This is the floor of a hosed-down sensor head that floats over a robot's lid. Datum: the lid's top, mid-robot; front is −y.

- Rubber mounts, 30 across, 20 high, M5 from above: (±104,−135), (±104,−15). Keep the head low, but 5 off the lid.
- Cover shells: 178 wide in front, 172 behind, y −225 to 46, front corners cut at 45° from x ±64. Their 3 mm wall hangs down round the floor's front edge, to 6 above the lid and back to y −174.5. A 3 mm foam cord seals them along x ±80.5. M3 from below: (±73,−185), (±73,−135), (±73,−95), (±73,34).
- Scanner posts, M4 from below, pulling 155 N each: (±58,−96), (±58,28).
- M3 from above: camera (±40,−201), gimbal (±42,−160), driver (±35,−59), (±35,−5).
- Plug, 26 across, 5 free all round: (0,−100); foam on the lid, 42 to 56 across and 8 high, seals round its hole.
- Accessories: M5 from above at (±103,−55); M4 from the front at x ±99.5, 14 high.

25 a year.

All sensors refer to this floor, so I mill floor and rails from one 6061 plate and anodise it black.

The mounts set the shape. On top of them, the base would start 20 above the lid. I put them in wells, 32 across and 14 deep, under two side rails, and the underside comes down to 6. Above each well, 11 mm of rail takes the countersunk M5. The rails lie outside the seal, so neither mount nor accessory screws open the sealed room.

The floor is 8 thick. Its M3 threads are 4.75 deep and stay blind, so they can't leak. The shells' and posts' screws do pass through and need sealing at their heads or ends. Posts are held by countersunk M4, flush below.

A groove, 4 wide and 2.1 deep, lets the shells squeeze the 3 mm cord until they sit on metal. The plug's hole is 36, inside the foam's 42, and leaves the plug free.

The part in build123d (millimetres):

```python
"""Head base. z = 0 is the ground; the lid's top lies at z = 194."""

import math
from build123d import *

SIDES = (-1, 1)
UP, DOWN = (Align.CENTER, Align.CENTER, Align.MIN), (Align.CENTER, Align.CENTER, Align.MAX)
CUT = Mode.SUBTRACT
FAR = 600  # longer than any piece
PITCH = {2: 0.4, 2.5: 0.45, 3: 0.5, 4: 0.7, 5: 0.8, 6: 1}
CLEAR = {2: 2.4, 2.5: 2.9, 3: 3.4, 4: 4.5, 5: 5.5, 6: 6.6}
SUNK_HEAD = 2.24  # ISO 10642, times the thread's diameter
PRINT_PLAY = 0.3
SPONGE_GAP = 2.1
SPONGE_GROOVE = 4
UNIT_PITCH = (70, 54)
HEAD_Z, DECK_FLOOR, RAIL_TOP, RAIL_IN, RAIL_OUT, RAIL_FROM, RAIL_TO = 200, 208, 225, 89.5, 112, -170, 5
MOUNTS = [(s * 104, y) for s in SIDES for y in (-135, -15)]
MOUNT_TOP = 214
MOUNT_WELL = 32
RAIL_HOLES, RAIL_SCREW, RAIL_TAP = [(s * 103, -55) for s in SIDES], (99.5, 208), 9
LIP_Y = -225
LIP_X = 64
CHIN_X = 89
SHELL = 3
BODY_X = 86
BODY_END = 46
HEAD_GROOVE_X = 80.5
BASE_TAP = 4.75
FRONT_BOSSES, BODY_BOSSES = ([(s * 73, y) for s in SIDES for y in ys] for ys in ((-185, -135), (-95, 34)))
BRACKET_SCREWS = [(s * 40, -201) for s in SIDES]
DOME_Y = -160
POSTS = [(s * 58, y) for s in SIDES for y in (-96, 28)]
LINK_Y = -100
LINK_PLUG_HOLE = 36
HEAD_UNIT_Y = -32
STAND_SCREWS = [(s * 42, DOME_Y) for s in SIDES]


def outline(corners):
    """A face through corners (x, y) or (x, y, radius)."""
    with BuildSketch() as sketch:
        Polygon(*[c[:2] for c in corners], align=None)
        for x, y, radius in (c for c in corners if len(c) == 3):
            fillet(sketch.vertices().sort_by_distance((x, y, 0))[0], radius)
    return sketch.sketch


def both_sides(half):
    return [*half, *[(-x, *rest) for x, *rest in reversed(half)]]


def grown(shape, amount):
    with BuildSketch() as sketch:
        add(shape)
        offset(amount=amount)
    return sketch.sketch


def band(shape, width):
    """A strip of that width along the edge of a face."""
    return grown(shape, width / 2) - grown(shape, -width / 2)


def layer(shape, start, end, mode=Mode.ADD, plane=Plane.XY):
    extrude(plane.offset(start) * shape, amount=end - start, dir=plane.z_dir, mode=mode)


def bore(d, depth):
    Cylinder(d / 2, abs(depth), align=DOWN if depth > 0 else UP, mode=CUT)


def tapped(d, depth):
    """A blind thread; the core hole goes three pitches further."""
    bore(d, depth)
    bore(d - PITCH[d], depth + 3 * PITCH[d])


def sunk(d, depth):
    """A clearance hole for a countersunk screw."""
    bore(CLEAR[d], depth)
    Cone(CLEAR[d] / 2, SUNK_HEAD * d / 2, (SUNK_HEAD * d - CLEAR[d]) / 2, align=DOWN, mode=CUT)


def at(x=0, y=0, z=0, up=(0, 0, 1), across=None):
    """A place whose z axis points along up."""
    return Plane((x, y, z), across or ((0, 1, 0) if up[0] else (1, 0, 0)), up).location


def on(z, points, up=(0, 0, 1)):
    return [at(x, y, z, up) for x, y in points]


def grid(pitch, x=0, y=0):
    return [(x + i * pitch[0] / 2, y + j * pitch[1] / 2) for i in SIDES for j in SIDES]


BELOW = (0, 0, -1)
FORWARD = (0, -1, 0)


def nose_corners(inset):
    """The two front corners of the shells' plan at +x, set in by inset."""
    shift = inset * math.tan(math.radians(22.5))
    return [(LIP_X - shift, LIP_Y + inset), (CHIN_X - inset, LIP_Y + CHIN_X - LIP_X + shift)]


def head_footprint(x, radius):
    """The plan of both shells, set in until its half width is x."""
    return outline(both_sides([(*c, radius) for c in (*nose_corners(CHIN_X - x), (x, BODY_END - BODY_X + x))]))


def head_base_plan():
    nose = nose_corners(SHELL + PRINT_PLAY)
    return outline(both_sides([*nose, (nose[1][0], RAIL_FROM, 4), (RAIL_OUT, RAIL_FROM), (RAIL_OUT, RAIL_TO), (BODY_X, RAIL_TO, 4), (BODY_X, BODY_END, 3)]))


def head_seal_path():
    return head_footprint(HEAD_GROOVE_X, 4)


HEAD_UNIT_SCREWS = grid(UNIT_PITCH, 0, HEAD_UNIT_Y)
BASE_THREADS = [*BRACKET_SCREWS, *STAND_SCREWS, *HEAD_UNIT_SCREWS]

floor = DECK_FLOOR - HEAD_Z
with BuildPart() as base:
    layer(head_base_plan(), HEAD_Z, RAIL_TOP)
    with Locations((0, 0, DECK_FLOOR)):
        Box(2 * RAIL_IN, FAR, RAIL_TOP, align=UP, mode=CUT)
    layer(band(head_seal_path(), SPONGE_GROOVE), DECK_FLOOR - SPONGE_GAP, DECK_FLOOR, CUT)
    with Locations(*on(HEAD_Z, MOUNTS, BELOW)):
        bore(MOUNT_WELL, MOUNT_TOP - HEAD_Z)
    with Locations(*on(RAIL_TOP, MOUNTS)):
        sunk(5, RAIL_TOP - MOUNT_TOP)
    with Locations(*on(RAIL_TOP, RAIL_HOLES)):
        tapped(5, RAIL_TAP)
    with Locations(*[at(s * RAIL_SCREW[0], RAIL_FROM, RAIL_SCREW[1], FORWARD) for s in SIDES]):
        tapped(4, RAIL_TAP)
    with Locations(*on(HEAD_Z, FRONT_BOSSES + BODY_BOSSES, BELOW)):
        bore(CLEAR[3], floor)
    with Locations(*on(HEAD_Z, POSTS, BELOW)):
        sunk(4, floor)
    with Locations(*on(DECK_FLOOR, BASE_THREADS)):
        tapped(3, BASE_TAP)
    with Locations((0, LINK_Y, DECK_FLOOR)):
        bore(LINK_PLUG_HOLE, floor)

result = base.part
```
